We need the member that joins the front and rear left uprights at the top of a welded steel cabinet frame. The uprights are 40 mm wide and stand 593 mm apart. Keep the outer face flush with theirs.

Take distances from the front upright, heights from the rail's top face:
- Door pivot: a round steel boss, 14 mm across and 43 mm long, lying crosswise at 15 mm, 20 mm down. It stands 3.5 to 4 mm proud of the inner face and is welded in.
- Roof: one M4 screw from above at 40 mm, on the centreline.
- Side pane: two M4 screws from outside at 86 and 476 mm, 29 mm down.

The pivot load stays below 850 N, acting about 28 mm inboard of the rail's centre. The rail stands indoors and is wiped with ethanol. We build 150 a year.

The uprights set the length and width; the section is free. I choose 40 x 40 x 4 mm box tube in S235, sawn to 593 mm. It welds straight to the uprights and is powder coated with the frame.

The pivot load twists the rail with 850 N x 28 mm = 24 N m. In a closed tube that is only 24,000/(2 x 36² x 4) = 2.3 MPa. An open angle would twist far more and tilt the door's pivot.

The boss passes through 14.1 mm holes in both side walls, so two welds 40 mm apart hold it square. The hole leaves 8 mm of steel to the rail's end.

The 4 mm wall also takes the three M4 threads directly, with more than five turns each, so no nuts are needed inside the closed tube. All holes are drilled in a jig before welding.

The part in OpenSCAD (millimetres):

```openscad
// Left eaves rail, centred on the origin: its outer face at x = -20,
// its end at the front upright at y = -296.5, its top face at z = 20.
// The places below are in the cabinet's axes; EAVES_AT is the rail's centre there.

$fn = 96;
eps = 0.01;

UP = [0, 0, 0];
RIGHT = [0, 90, 0];
LEFT = [0, -90, 0];

function pair(half, middle = 0) = [middle - half, middle + half];

WIDTH = 1420;
DEPTH = 745;
TOP = 960;
PANE_T = 5;
SURROUND_T = 12;
SEAM = 1;
SIDE_PANE_Y = [14, 728];
HALF = WIDTH / 2;
TUBE = 40;
TUBE_DEEP = 60;
TUBE_WALL = 4;
TUBE_R = 6;
SHEET_T = 2;
ROOF_T = 4;
ROOF_Z = TOP - PANE_T - SEAM;
FRAME_X = HALF - SURROUND_T;
FRAME_Y = [30, DEPTH - SHEET_T];
FRAME_TOP = ROOF_Z - ROOF_T;
INNER_X = FRAME_X - TUBE;
MID_Y = (FRAME_Y[0] + FRAME_Y[1]) / 2;
FRAME_D = FRAME_Y[1] - FRAME_Y[0];
UPRIGHT_X = FRAME_X - TUBE / 2;
BEAD = 4;
PIVOT_BOSS_D = 14;
EAVES_AT = [-UPRIGHT_X, MID_Y, FRAME_TOP - TUBE / 2];
PANE_SCREWS = [for (y = pair(195, (SIDE_PANE_Y[0] + SIDE_PANE_Y[1]) / 2)) [-HALF, y, 921]];
ROOF_SCREW = [-UPRIGHT_X, 130, ROOF_Z];
HINGE_Y = 105;
HINGE_Z = FRAME_TOP - TUBE / 2;
PIVOT = [-(INNER_X - BEAD), HINGE_Y, HINGE_Z];

// Holes down each place's axis
module holes(places, way, d, depth) {
    for (place = places)
        translate(place) rotate(way)
            translate([0, 0, -depth]) cylinder(d = d, h = depth);
}

module patch(w, h, radius) {
    offset(r = radius) square([w - 2 * radius, h - 2 * radius], center = true);
}

module box_tube(w, h, length, wall = TUBE_WALL, radius = TUBE_R) {
    rotate([90, 0, 0])
        linear_extrude(height = length, center = true)
            difference() {
                patch(w, h, radius);
                patch(w - 2 * wall, h - 2 * wall, radius - wall);
            }
}

difference() {
    box_tube(TUBE, TUBE, FRAME_D - 2 * TUBE_DEEP);
    translate(-EAVES_AT) {
        holes(PANE_SCREWS, LEFT, 4, 18);
        holes([ROOF_SCREW], UP, 4, 18);
        holes([PIVOT], RIGHT, PIVOT_BOSS_D + 0.1, TUBE + BEAD + eps);
    }
}
```
